- Right-hand hinge ear of the front leaf of a folding plate that shapes sushi rolls.
- Datum: the hinge axis; the leaf lies in front of it, its top face level with the axis.
- The leaf is 1 mm stainless, from 0.25 to 23 mm in front, with edges turned 7 mm down. A tab from 6.75 to 16.5 mm in front ends flush against the ear's inner face, for a permanent joint.
- The ear turns on a 5 mm sleeve, 3 mm long, on the next leaf.
- Another hinge eye of 4.5 mm radius lies in the same plane, 24 mm behind.
- The leaf turns 92°. Squeeze on the whole leaf stays under 140 N, shared by two ears.
- Sticky rice, daily washing.
- 800 a year.

A flat ear welded to the leaf's tab keeps the hinge outside the rice. It is 304 like the leaf, so the two weld and then take one PTFE coat together, 25 µm thick.

Two millimetres of thickness on a 3 mm sleeve leaves room for coating and free turning. The eye is reamed to 5.1 mm. Its outer radius is 4.5 mm, which leaves 1.95 mm of metal round the hole and 15 mm to the next eye.

With 70 N on this ear, the hole's wall bears 70 / (5.1 x 2) = 7 MPa, and the metal beside the hole sees 70 / (2 x 1.95 x 2) = 9 MPa.

The body runs 21 mm forward from the axis, past the whole tab, and down 7 mm, level with the leaf's turned edges. It rises 0.5 mm above the leaf's face. Laser cutting gives the outline in one pass, with no bend.

The part in build123d (millimetres):

```python
"""Cheek A, the front leaf's right-hand ear.

The hinge axis runs along x through y = 101, z = 146. The leaf lies toward -y, and the ear's inner face is at x = 0.
"""

from math import acos, atan2, cos, degrees, dist, radians, sin, tan
from build123d import *

MODULE = 1.5
BACKLASH = 0.2


def toward(at, length, angle):
    return at[0] + length * cos(radians(angle)), at[1] + length * sin(radians(angle))


def heading(a, b):
    return degrees(atan2(b[1] - a[1], b[0] - a[0]))


PLATE_Z = 146
PITCH = 24
LEAF_DEEP = 7
HINGE_B = (125, PLATE_Z)
HINGE_A = toward(HINGE_B, PITCH, 180)
PLATE_FRONT = HINGE_A[0] - PITCH + 1
EAR_T = 2
EAR_R = 4.5
SLEEVE = (5, 3)
SECTOR_MODULE, SECTOR_TEETH, SECTOR_COUNT = 2, 12, 5  # for the toothed left-hand ear; this one has no teeth


def outline(points):
    """A flat face through corners (u, v) or (u, v, radius)."""
    corners = []
    for k, p in enumerate(points):
        here, before, after = (Vector(*q[:2]) for q in (p, points[k - 1], points[(k + 1) % len(points)]))
        if len(p) < 3 or not p[2]:
            corners.append([here])
            continue
        a, b = (before - here).normalized(), (after - here).normalized()
        half = radians(a.get_angle(b)) / 2
        corners.append([here + a * (p[2] / tan(half)), here + (a + b).normalized() * (p[2] / sin(half) - p[2]), here + b * (p[2] / tan(half))])
    edges = []
    for corner, following in zip(corners, corners[1:] + corners[:1]):
        if len(corner) == 3:
            edges.append(Edge.make_three_point_arc(*corner))
        if (corner[-1] - following[0]).length > 1e-5:
            edges.append(Edge.make_line(corner[-1], following[0]))
    face = Face(Wire(edges))
    return face if face.normal_at().Z > 0 else -face


def panel(u0, u1, v0, v1, radius=0):
    return [(u0, v0, radius), (u1, v0, radius), (u1, v1, radius), (u0, v1, radius)]


def across(x):
    """The plane at x, drawn in (y, z)."""
    return Plane.YZ.offset(x)


def teeth_of(count, module=MODULE, backlash=BACKLASH):
    """An involute gear's outline at 20 degrees, a tooth on +x."""
    pitch = module * count / 2
    base, root, tip = pitch * cos(radians(20)), pitch - 1.25 * module, pitch + module

    def half(r):
        pressure = acos(min(base / r, 1))
        return 90 / count + degrees(tan(radians(20)) - radians(20) - tan(pressure) + pressure - backlash / 2 / pitch)

    start = max(base, root)
    radii, edges = [start + (tip - start) * f for f in (0, 0.45, 1)], []
    for k in range(count):
        def on(r, side, step=k):
            return Vector(*toward((0, 0), r, 360 * step / count + side * half(r)))

        if root < start:
            edges += [Edge.make_line(on(root, side), on(start, side)) for side in (-1, 1)]
        edges += [Edge.make_three_point_arc(*(on(r, side) for r in radii)) for side in (-1, 1)]
        edges += [Edge.make_three_point_arc(on(tip, -1), on(tip, 0), on(tip, 1)), Edge.make_line(on(root, 1), on(root, -1, k + 1))]
    face = Face(Wire(edges))
    return face if face.normal_at().Z > 0 else -face


def limb(*knots):
    """A lever's outline through round knots (place, radius)."""
    faces = [Face(Wire.make_circle(r, Plane(origin=(*at, 0)))) for at, r in knots]
    for (a, ra), (b, rb) in zip(knots, knots[1:]):
        way, spread = heading(a, b), degrees(acos((ra - rb) / dist(a, b)))
        faces.append(outline([toward(a, ra, way + spread), toward(a, ra, way - spread), toward(b, rb, way - spread), toward(b, rb, way + spread)]))
    return faces


EYE_D = SLEEVE[0] + 0.1
LEAF_LOW = PLATE_Z - LEAF_DEEP


def cheek(body, ears, holes, teeth=()):
    with BuildPart() as plate:
        with BuildSketch(across(0)):
            add(outline(body))
            for knots in ears:
                add(limb(*knots))
            for face in teeth:
                add(face)
            for d, places in holes:
                with Locations(places):
                    Circle(d / 2, mode=Mode.SUBTRACT)
        extrude(amount=EAR_T)
    return plate.part


def sector(at, first):
    """Part of a gear; its first tooth stands at the angle first."""
    fan = outline([at, *(toward(at, PITCH, first + (k - 0.5) * 360 / SECTOR_TEETH) for k in range(SECTOR_COUNT + 1))])
    return (Pos(*at) * Rot(0, 0, first) * teeth_of(SECTOR_TEETH, SECTOR_MODULE) & fan).face()


toothed = False

teeth = [sector(HINGE_A, 0)] if toothed else []

result = cheek(panel(PLATE_FRONT + 2, HINGE_A[0], LEAF_LOW, PLATE_Z + 0.5), [[(HINGE_A, EAR_R)]], [(EYE_D, [HINGE_A])], teeth)
```
